A robot's foot pitches about a 12 mm steel axle that is fixed in the shin and carried by a ball bearing in each cheek of a fork. This piece closes the open end of the axle. Measured outward from the cheek's outer face:

- The bearing (12 x 24 x 6 mm) ends flush with that face. Its inner ring is 15.8 mm outside and stands still with the shin. Its outer ring and the cheek turn.
- The axle ends 0.3 mm below the face and has an M4 thread in its middle.
- The piece must clamp the inner ring, and through it the stack of sleeves behind, with about 3 kN. It must not rub on anything that turns.
- At the other end, the axle has a head 20 mm across that stands 4 mm out, with a bevelled rim. Both ends are in view and should look alike.
- Number needed: 200 a year.

Only the inner ring may be touched, so the inside face is a raised land 15 mm across and 0.5 mm high. The ring's bore has a 0.3 mm chamfer, so the land presses on it between 12.6 and 15 mm. That is 52 mm², so 3 kN makes 58 MPa. Beyond the land the cap steps back and stays 0.5 mm clear of the outer ring and the cheek. Because the axle ends 0.3 mm short, the screw's pull goes into the ring and not into the axle's end.

Outside I repeat the axle's head: 20 mm across, 4 mm high, bevelled to 16 at the face. That height also takes the whole head of a countersunk M4 screw, with 1.77 mm of plain hole below the cone.

The cap bridges from the screw's cone to the ring, so I make it in 42CrMo4. It is turned from bar in two chuckings and zinc-plated, since it stays in view.

The model, in CadQuery:

```python
"""Ankle cap."""

import cadquery as cq


def turned(profile):
    """A body of revolution about z through corners (diameter, z)."""
    corners = [(d / 2, z) for d, z in profile]
    return cq.Workplane("XZ").polyline(corners).close().revolve(360, (0, 0), (0, 1))


ANKLE_CAP = (20, 39)
AXLE_SHOULDER = 15

cap = ANKLE_CAP[0]
washer = turned([(4.5, 0), (AXLE_SHOULDER, 0), (AXLE_SHOULDER, 0.5), (cap, 0.5), (cap, 2.5), (cap - 4, 4), (8.96, 4), (4.5, 1.77)])

result = washer
```
